This gear turns a palletizing robot's column by running round a fixed ring gear.

- Ring: module 4, 158 external teeth, 20 degree pressure angle, at 352 mm centres. Its teeth lie from 53 to 103 mm below the reducer's mounting face.
- Reducer shaft: 40 mm diameter, pointing down, with a shoulder 12 mm and its end 97 mm below that face. It has a 12 x 8 x 70 key and an M12 thread in its end.
- Peak torque 228 N m, reversing, over two shifts in board dust.
- The gear passes down through a slot 86 mm wide.
- 60 a year.

Centres of 352 mm at module 4 make 176 teeth in all, so the pinion has 18, just enough to avoid undercut. Its tip diameter is 80 mm and passes the slot.

At 228 N m the tooth force is 228 / 0.036 = 6.3 kN. Over 48 mm of shared face the root stress is about 107 MPa. Reversing load and dust call for hard flanks, so it is 16MnCr5, hobbed and case-hardened, with the bore ground afterwards.

The teeth are 50 mm wide and sit at the lower end, 51 to 101 mm below the reducer. A 60 mm hub carries them up to the shaft's shoulder. It is smaller than the 62 mm root diameter, so the hob runs out freely. The whole piece is 89 mm long and stands 4 mm past the shaft's end, so an end washer clamps the gear, not the shaft. The keyway is broached right through and leaves 6.7 mm of hub.

The model, in CadQuery:

```python
"""Slew pinion, as it stands: z points up from its lower end, which lies 101 mm below the reducer's mounting face."""

import math
import cadquery as cq

BOTH = (-1, 1)
KEYS = {40: (12, 8, 70, 5, 3.3)}  # DIN 6885 by shaft: b, h, l, t1, t2
LEAD_IN = 0.5
BACKLASH, PRESSURE_ANGLE = 0.04, math.radians(20)  # backlash in modules, off each tooth
SLEW_MODULE = 4
SLEW_TEETH = 18
SLEW_PINION_L = 89
SLEW_PINION_FACE = 50
SLEW_HUB = 60


def polar(r, a):
    return r * math.cos(a), r * math.sin(a)


def gear_outline(module, teeth):
    """Involute teeth, one on +x."""
    pitch = module * teeth / 2
    base, root, tip = pitch * math.cos(PRESSURE_ANGLE), pitch - 1.25 * module, pitch + module
    involute = lambda a: math.tan(a) - a
    half = lambda r: (math.pi / 2 - BACKLASH) / teeth + involute(PRESSURE_ANGLE) - involute(math.acos(min(1, base / r)))
    foot, step = root + 0.5 * module, 2 * math.pi / teeth
    low = max(base, foot)
    toe = half(low) + 0.45 * module / root  # where the root's fillet ends
    point = lambda r, a: cq.Vector(*polar(r, a), 0)
    tooth = []
    for s in BOTH:
        tooth.append(cq.Edge.makeThreePointArc(*[point(r, s * half(r)) for r in (low, (low + tip) / 2, tip)]))
        if foot < base:
            tooth.append(cq.Edge.makeLine(*[point(r, s * half(low)) for r in (foot, low)]))
        tooth.append(cq.Edge.makeTangentArc(point(root, s * toe), point(1, s * (toe - math.pi / 2)), point(foot, s * half(low))))
    tooth.append(cq.Edge.makeThreePointArc(*[point(tip, s * half(tip)) for s in (-1, 0, 1)]))
    tooth.append(cq.Edge.makeThreePointArc(*[point(root, a) for a in (toe, step / 2, step - toe)]))
    return cq.Wire.assembleEdges(
        [edge.rotate(cq.Vector(0, 0, 0), cq.Vector(0, 0, 1), k * 360 / teeth) for k in range(teeth) for edge in tooth]
    )


bore = 40
tip_r, hub_r, bore_r = SLEW_MODULE * (SLEW_TEETH + 2) / 2, SLEW_HUB / 2, bore / 2

# Half section (r, z), its square outer corners broken for a lead-in
body = (
    cq.Workplane("XZ")
    .polyline([
        (bore_r + LEAD_IN, 0),
        (tip_r - LEAD_IN, 0),
        (tip_r, LEAD_IN),
        (tip_r, SLEW_PINION_FACE - LEAD_IN),
        (tip_r - LEAD_IN, SLEW_PINION_FACE),
        (hub_r, SLEW_PINION_FACE),
        (hub_r, SLEW_PINION_L - LEAD_IN),
        (hub_r - LEAD_IN, SLEW_PINION_L),
        (bore_r + LEAD_IN, SLEW_PINION_L),
        (bore_r, SLEW_PINION_L - LEAD_IN),
        (bore_r, LEAD_IN),
    ])
    .close()
    .revolve(360, (0, 0, 0), (0, 1, 0))
)

width, depth = KEYS[bore][0], KEYS[bore][4]
keyway = cq.Workplane("XY").box(bore_r + depth, width, SLEW_PINION_L, centered=(False, True, False))

tooth_gaps = (
    cq.Workplane("XY")
    .circle(SLEW_MODULE * (SLEW_TEETH + 4) / 2)
    .newObject([gear_outline(SLEW_MODULE, SLEW_TEETH)])
    .toPending()
    .extrude(SLEW_PINION_FACE)
)

result = body.cut(keyway).cut(tooth_gaps)
```
